- Holds a prosthetic forearm on the wearer's limb and keeps two muscle electrodes on the skin.
- The limb comes as a scan; the reference limb is 72 mm wide over the elbow.
- Datum: forearm axis; x toward the elbow from the wrist line, z toward the palm side.
- Outer shell: hollow 76.6 mm wide at the elbow, narrowing to about 70 mm at its mouth. The socket is pushed in from there.
- Four nuts, barrel 5.4 mm, flange 11 x 0.6 mm on the limb's side, at x 255, z 20 and x 269.5, z -31, on both sides.
- Two soft electrode carriers at x 199, z -2, 22.5 mm either side, turned 9 degrees. Each has a neck of 29.4 x 20.4 mm that grips a wall 2.8 mm thick, and a flange of 31.4 x 22.4 mm toward the limb.
- Load: 200 N along, pulling away from the limb, and 50 N across, at the hand.
- Constant sweat and skin contact; 200 a year.

The shape exists once, as a scan, so I print it in PA12, smooth it and seal both sides with a skin-safe lacquer. The wall is 1.3 mm, to let it give as it enters the shell: the socket is 75 mm wide and the shell's mouth about 70 mm, so it must be squeezed by at least 5 mm. Once in, it has 0.8 mm between the two at the elbow. It is still stiffer than a soft liner; comfort, entry and hold under the 200 N pull must be tried on the wearer.

The carriers need more than the plain wall, so a frame of 34.4 x 25.4 mm surrounds each window, recessed on the limb's side for the flange. Conical pads rise to the shell at the four screws and carry the clamping force straight through. The nut flanges sink into recesses there, flush with the pads or up to 0.7 mm under them; the rims of the recesses need rounding by hand. The nuts reach 5.8 mm under the shell's outside and the plain wall only 4.3 mm, so the pads stand 1.5 mm proud of the wall on the limb's side. With plain edges they would press on the elbow, so their inner faces are blended into the wall over 15 mm all round. That thickens the wall there from 1.3 to as much as 2.8 mm, so the socket gives less as it is squeezed into the shell. The pads still take 1.5 mm of the limb's room, and the fitting must show whether the elbow bears them.

At the elbow the brim ends in a bead about 3.4 mm wide and rolls back from it toward the shell's edge. Its edge needs rounding by hand.

The part in CadQuery (millimetres):

```python
"""Inner socket."""

import math
import cadquery as cq

Y = cq.Vector(0, 1, 0)
SHELL_WALL, SHELL_FULL = 2.2, 2.1
SHELL_ROWS = [(12, 30, 12, -29.8, 29.9), (15, 31.3, 15, -30.8, 31), (19.5, 31.2, 19.5, -31.5, 31.3), (27, 32.9, 27, -33.2, 33),
              (50, 33, 50, -35, 34), (80, 33.3, 80, -36.2, 35), (125, 35.3, 125, -38, 36.5), (170, 37, 170, -39.2, 38), (205, 37.5, 212, -41, 39.5)]
ELBOW_ROWS = [(222, 37.5, 238, -42.5, 40), (231, 37.5, 254, -42, 40.5), (237, 37.6, 274, -36.7, 40), (242, 38.5, 286, -29, 39.5)]
WING_ROWS = [(247, 40.5, 296, -20.5, 38.5), (256, 46, 311, -5, 36.5), (268, 56, 326, 13, 36)]
SHELL_TRIM = [(238, 50), (240.5, 38), (247, 32.5), (262, 28), (277, 20.5), (286, 12.5), (291, 2.5), (293, -8.5), (294.5, -20), (296, -40)]
SOCKET_WALL, SOCKET_GAP = 1.3, 0.8
STUMP_ROWS = [(162, 2, 162, -7, 4.5), (165, 10, 165, -15, 12), (174, 19, 174, -24, 20), (190, 26, 192, -31, 25), (207, 31, 215, -36, 28)]
BRIM_ROWS = [(247, 40.3, 299, -22, 38.2), (251, 42, 307, -16.5, 37.5), (256, 44.5, 312.5, -4, 36.3), (268, 55, 326, 13, 36)]
SOCKET_TRIM = [(252, 58), (253, 43), (261, 37), (275, 33), (288, 26), (298, 17), (304, 7.5), (308, -2), (313, -12), (325, -30)]
SOCKET_SCREWS = [(255, 20), (269.5, -31)]  # x, z
BRIM_BEAD = (2.5, 0.5)  # set back from the trim line along x and along z; proud
SOCKET_PAD, SOCKET_POST = (2.9, 5.2), (5.4, 11, 0.6)  # depths of the socket's pads under the outside of the forearm shell; the nut's barrel, flange and its thickness
PAD_FACE, PAD_BLEND = 6.5, 15  # toward the limb: radius of a pad's face, and how far it then runs out into the wall
ELECTRODE, ELECTRODE_AT = (27, 18, 9.5), (199, 22.5, -2)
MOUNT_WALL, MOUNT_Z = 1.2, (2.2, 3.2, 6, 7.2)  # the electrode's mount: flange, neck and bead
ELECTRODES = [cq.Location((ELECTRODE_AT[0], side * ELECTRODE_AT[1], ELECTRODE_AT[2]), (0, 0, 1), side * 9)
              * cq.Location((0, 0, 0), (1, 0, 0), -90 * side) for side in (-1, 1)]


def smooth(rows, steps, counts):
    """Further rows on curves that pass through the given ones and never overshoot them."""
    rates = [[(v - u) / h for u, v in zip(a, b)] for a, b, h in zip(rows, rows[1:], steps)]
    slopes = [rates[0], *([2 * p * q / (p + q) if p * q > 0 else 0 for p, q in zip(a, b)] for a, b in zip(rates, rates[1:])), rates[-1]]
    return [[(1 + 2 * t) * (1 - t) ** 2 * a + t * (1 - t) ** 2 * h * p + t * t * (3 - 2 * t) * b + t * t * (t - 1) * h * q
             for a, b, p, q in zip(rows[k], rows[k + 1], slopes[k], slopes[k + 1])]
            for k, (h, n) in enumerate(zip(steps, counts)) for t in (i / n for i in range(n))] + [rows[-1]]


def limb(rows, full, step, count=16, rise=lambda point: 0):
    """A smooth solid through oval sections (top x, top z, bottom x, bottom z, half width); full: 2 is an ellipse; rise: how far a point of its skin is moved in."""
    steps = [(math.dist(a[:2], b[:2]) + math.dist(a[2:4], b[2:4])) / 2 for a, b in zip(rows, rows[1:])]
    turns = [(math.sin(t), -math.cos(t)) for t in (math.radians(360 * (k + 0.5) / count) for k in range(count))]
    oval = [(s / size, c / size) for s, c in turns for size in [(abs(s) ** full + abs(c) ** full) ** (1 / full)]]
    wires = []
    for x1, z1, x0, z0, half in smooth(rows, steps, [max(round(h / step), 1) for h in steps]):
        centre = cq.Vector((x1 + x0) / 2, 0, (z1 + z0) / 2)
        points = [cq.Vector((x1 + x0 + c * (x1 - x0)) / 2, half * s, (z1 + z0 + c * (z1 - z0)) / 2) for s, c in oval]
        points = [p - (p - centre).normalized() * rise(p) for p in points]
        wires.append(cq.Wire.assembleEdges([cq.Edge.makeSpline(points, periodic=True, parameters=list(range(count + 1)))]))
    return cq.Solid.makeLoft(wires)


def inset(rows, wall):
    """The rows of a limb, a wall further in."""
    return [(x1 - f * (x1 - x0), z1 - f * (z1 - z0), x0 + f * (x1 - x0), z0 + f * (z1 - z0), half - wall)
            for x1, z1, x0, z0, half in rows for f in [wall / math.hypot(x1 - x0, z1 - z0)]]


def seat(solid, start, out):
    """The plane that touches a solid where a line leaves it, looking out."""
    start = cq.Vector(*start)
    inside = cq.Edge.makeLine(start, start + out * 100).intersect(solid)
    end = max(inside.Vertices(), key=lambda v: v.Center().dot(out))
    face = min(solid.Faces(), key=lambda f: f.distance(end))
    normal = face.normalAt(end.Center())
    return cq.Plane(origin=end.Center(), normal=normal * math.copysign(1, normal.dot(out)))


def past(trim, gap=0):
    """What lies beyond a trim line at the elbow."""
    line = [(x + gap, z + gap) for x, z in trim]
    return (
        cq.Workplane("XZ", origin=(0, 60, 0))
        .spline(line)
        .lineTo(360, line[-1][1])
        .lineTo(360, 90)
        .lineTo(line[0][0], 90)
        .close()
        .extrude(120)
    )


forearm = limb(SHELL_ROWS + ELBOW_ROWS + WING_ROWS, SHELL_FULL, 9)
socket_seats = [seat(forearm, (x, 0, z), Y * side) for side in (-1, 1) for x, z in SOCKET_SCREWS]


def pad_rise(point):
    """How far the socket's inside rises there, from the plain wall to the nearest pad's face."""
    wall = SHELL_WALL + SOCKET_GAP + SOCKET_WALL
    away = min((point - (s.origin - s.zDir * wall)).Length for s in socket_seats)
    t = min(max((away - PAD_FACE) / PAD_BLEND, 0), 1)
    return (SOCKET_PAD[1] + SOCKET_POST[2] - wall) * (1 - t * t * (3 - 2 * t))


def electrode_block(place, more, z0, z1):
    """The electrode's rounded outline, grown by more, from z0 to z1 at its place."""
    long, wide, _ = ELECTRODE
    block = (
        cq.Workplane("XY")
        .box(long + 2 * more, wide + 2 * more, z1 - z0, centered=(True, True, False))
        .edges("|Z")
        .fillet(3 + more)
    )
    return block.val().moved(place * cq.Location((0, 0, z0)))


def disc(plane, d, z0, z1):
    return cq.Workplane(plane).workplane(offset=z0).circle(d / 2).extrude(z1 - z0)


rows = STUMP_ROWS + inset(ELBOW_ROWS[1:] + WING_ROWS, SHELL_WALL + SOCKET_GAP)
room = [(x1 + d, z1, x0 + d, z0, half) for k, (x1, z1, x0, z0, half) in enumerate(inset(rows, SOCKET_WALL)) for d in [(SOCKET_WALL, 0.8, 0.3, 0)[min(k, 3)]]]

groove = cq.Workplane(obj=limb(inset(ELBOW_ROWS + BRIM_ROWS, SOCKET_WALL), SHELL_FULL, 9)).cut(past(SOCKET_TRIM, -1.1))

# rolled back toward the shell's edge, from a bead
brim = (
    cq.Workplane(obj=limb(inset(ELBOW_ROWS + BRIM_ROWS, -BRIM_BEAD[1]), SHELL_FULL, 9))
    .intersect(past(SOCKET_TRIM, -BRIM_BEAD[0]))
    .union(limb(ELBOW_ROWS + BRIM_ROWS, SHELL_FULL, 9))
    .intersect(past(SHELL_TRIM, 0.3))
    .cut(past(SOCKET_TRIM, 1))
    .cut(groove)
)

(top, floor), (barrel, flange, thick) = SOCKET_PAD, SOCKET_POST
socket = cq.Workplane(obj=limb(rows, SHELL_FULL, 7)).union(brim)
for place in ELECTRODES:  # frames round the electrodes
    socket = socket.union(electrode_block(place, MOUNT_WALL + 2.5, -3, MOUNT_Z[2]))
socket = socket.cut(limb(room, SHELL_FULL, 3, 48, pad_rise))  # finer, to follow the blends round the pads
socket = socket.cut(past(SOCKET_TRIM))
for place in ELECTRODES:
    socket = socket.cut(electrode_block(place, MOUNT_WALL, 0, 8))
    socket = socket.cut(electrode_block(place, MOUNT_WALL + 1.2, MOUNT_Z[1] - 9, MOUNT_Z[1]))
for plane in socket_seats:
    # the pad's outer cone; its inner face is the risen wall
    socket = socket.union(cq.Solid.makeCone(9, 4.4, 4.9 - top, plane.origin - plane.zDir * 4.9, plane.zDir))
    socket = socket.cut(disc(plane, barrel + 0.1, -9, 0))
    socket = socket.cut(disc(plane, flange + 0.3, -floor - thick - 1.2, -floor))  # the post lies flush toward the limb, or just under

result = socket
```
